- Closes off an unused connector tab on the edge of a circuit board, and comes off by hand when a bridge is fitted: 5 to 15 N.
- Datum: middle of the tab's tip, at the board's upper face.
- Board: 1.57 mm thick. The tab is 41 mm wide.
- Two 3.2 mm holes through the board lie 18 mm either side of the middle, 11.05 mm in from the tip.
- The housing's opening is 49 mm wide, from 4.24 mm below the datum to 2.76 mm above, and is open at the bottom; the backplate there, 0.8 mm thick, starts 0.5 mm in from the tip. The housing's outer face leans from 1.46 mm outside the tip at the bottom to 1.64 mm at the top; stay flush with it to 0.2 mm.
- Free height inside: 4.2 mm over the board, 1.8 mm under it.
- Flame class V-0, up to about 60 °C.
- Three per card, 300,000 a year.

A part that must snap on, pull off and cost little at 300,000 a year is moulded; PC-ABS V0 is tough enough for the snaps.

The face is 48.5 × 6.75 mm and 1.5 mm thick, and lies flush with the housing's to within 0.15 mm. Its lower edge is free, for a fingernail to pull the cover off from behind. As drawn, the gap between it and the backplate is only 0.5 mm, about a nail's own thickness, so the cover can't be relied on to come off by hand. Its back needs a recess at the lower edge, between the guides: 15 mm wide, 2 mm high and 0.5 mm deep. That opens the gap to 1 mm, leaves the face 1 mm thick there, about as thin as the arms' ends, and needs no slide. Two arms, 2 mm wide and 1.3 mm thick, reach over the board, and their barbs drop 0.75 mm into its holes. To let go, each arm bends by 0.75 mm at 10.5 mm: 1.5 × 1.3 × 0.75 / 10.5² = 1.3% strain, which the plastic can take repeatedly.

The barbs' holding flanks slope at 50° rather than square, so a pull of about 4 N an arm frees them. The 30° lead makes pushing on easier. Two guides, 5 mm wide, run under the board and stop the cover from tilting.

Fillets of 0.2 mm at the roots equal the play to the board, so they do not foul it. The barbs need one slide in the mould.

The model, in CadQuery:

```python
"""Link cover, modelled upside down: -Y is up, and +Z points into the card.

The face lies on z = 0. The origin is 1.5 mm outside the brief's datum and 4.24 mm below it.
Two guides pass under the board; two arms over it snap into its holes.
"""

from math import radians, tan
import cadquery as cq

BOARD_T = 1.57
BOARD_Z = 2.67
BOARD_TOP = BOARD_Z + BOARD_T
LINK_W = 49
LINK_H = 7
LINK_PLAY = 0.25
COVER_T = 1.5
ARM_X, ARM_W, ARM_T, ARM_L, ARM_PLAY, GUIDE_X, GUIDE_W = 18, 2, 1.3, 13.5, 0.2, 12, 5
BARB_AT = 10.5
BARB_H = 0.75
BARB_LAND = 0.3
BARB_HOLD = 50
BARB_LEAD = 30

rise = BARB_H + ARM_T / 2
barb = [(-rise, -rise / tan(radians(BARB_HOLD))), (0, 0), (0, BARB_LAND), (-rise, BARB_LAND + rise / tan(radians(BARB_LEAD)))]
prongs = ((ARM_X, ARM_W, BOARD_TOP + ARM_PLAY + ARM_T / 2), (GUIDE_X, GUIDE_W, BOARD_Z - ARM_PLAY - ARM_T / 2))

outline = cq.Sketch().rect(LINK_W - 2 * LINK_PLAY, LINK_H - LINK_PLAY).vertices().fillet(0.3)
cover = (
    cq.Workplane("XY", origin=(0, -(LINK_H - LINK_PLAY) / 2, COVER_T))
    .placeSketch(outline)
    .extrude(-COVER_T, taper=0.5)
)

for x, width, level in prongs:
    pair = (
        cq.Workplane("XY", origin=(0, 0, COVER_T))
        .pushPoints([(-x, -level), (x, -level)])
        .rect(width, ARM_T)
        .extrude(ARM_L, taper=0.5)
        .faces(">Z")
        .edges()
        .fillet(0.3)
    )
    cover = cover.union(pair)

# the roots of the prongs, inside the rim of the back
roots = cq.selectors.BoxSelector(
    (-LINK_W / 2 + 1, -LINK_H + 1, COVER_T - 0.01),
    (LINK_W / 2 - 1, -0.5, COVER_T + 0.01),
)
cover = cover.edges(roots).fillet(ARM_PLAY)

for side in (-1, 1):
    cover = cover.union(
        cq.Workplane("YZ", origin=(side * ARM_X, BARB_H - BOARD_TOP, COVER_T + BARB_AT))
        .polyline(barb)
        .close()
        .extrude(ARM_W / 2 - 0.2, both=True)
    )

result = cover
```
